Two M12 class 12.9 screws, 25 mm apart, hold a gripping jaw on its carrier in a lathe chuck, and this piece anchors them from below. It slides into the carrier's T-slot from the open outer end. The slot is 64.5 mm long and 14 mm wide at its mouth. Measured down from the serrated joint, it widens to 22 mm between 10 and 19 mm, with 3.5 mm bevels in the bottom corners and 0.5 mm bevels in the top ones. The gripping jaw has a 14 mm keyway reaching 3.5 mm above the joint, and it must be kept from shifting sideways. The screws reach 17.5 mm below the joint and clamp with about 42 kN each. Yearly need: 1,200.

The two screws pull 84 kN together, so the head's wings and the threads decide the piece. Tempered 42CrMo4 bar takes this without later hardening, and the section mills easily.

The head is 21 mm wide, 8 mm thick and 46 mm long. Its wings bear on 2 x 3.2 x 46 = 294 mm², or 285 N/mm², which the tempered steel takes, and shear at their roots at 84,000 / (2 x 8 x 46) = 114 N/mm². Bevels of 3.5 mm clear those in the slot's bottom corners, and 1 mm stays free under the head. The head's upper edges are broken by 0.3 mm, so that the wings bear flat. Left sharp, they would end exactly where the slot's top bevels begin, with no gap, and the neck's play of 0.01 mm to each side would already put one of them on its bevel.

A neck 12.5 mm high passes through the slot's mouth and stands 2.5 mm above the joint, inside the keyway. It is ground to 13.98 mm, so it locates the gripping jaw sideways as well. The neck also lengthens the M12 threads: the screws engage over 20 mm. At 46 mm the nut is shorter than the slot and can be shifted with the jaw.

CAD program (OpenSCAD, mm):

```openscad
// T-nut, neck upward. z = 0 is the top of the head's wings, 10 mm below the serrated joint; x runs along the slot.

$fn = 96;

SLOT_W = 14;
TEE_CORNER = 3.5;
JAW_SCREW = 12;
SCREW_GAP = 25;
NUT_L = 46;
NUT_W = 21;
NUT_HEAD = 8;
NUT_BREAK = 0.3;  // on the head's upper edges, clear of the slot's top bevels
NUT_NECK = 12.5;
NUT_KEY = SLOT_W - 0.02;  // the ground neck keys the gripping jaw
eps = 0.01;

// A whole outline from its half on the side of +u.
function mirrored(half) =
    concat(half, [for (i = [len(half) - 1 : -1 : 0]) [-half[i][0], half[i][1]]]);

difference() {
    rotate([90, 0, 90])
        linear_extrude(height = NUT_L, center = true)
            polygon(mirrored([
                [NUT_W / 2 - TEE_CORNER, -NUT_HEAD],
                [NUT_W / 2, TEE_CORNER - NUT_HEAD],
                [NUT_W / 2, -NUT_BREAK],
                [NUT_W / 2 - NUT_BREAK, 0],
                [NUT_KEY / 2, 0],
                [NUT_KEY / 2, NUT_NECK]
            ]));

    for (x = [-SCREW_GAP / 2, SCREW_GAP / 2])
        translate([x, 0, -NUT_HEAD - eps])
            cylinder(h = NUT_HEAD + NUT_NECK + 2 * eps, d = JAW_SCREW);
}
```
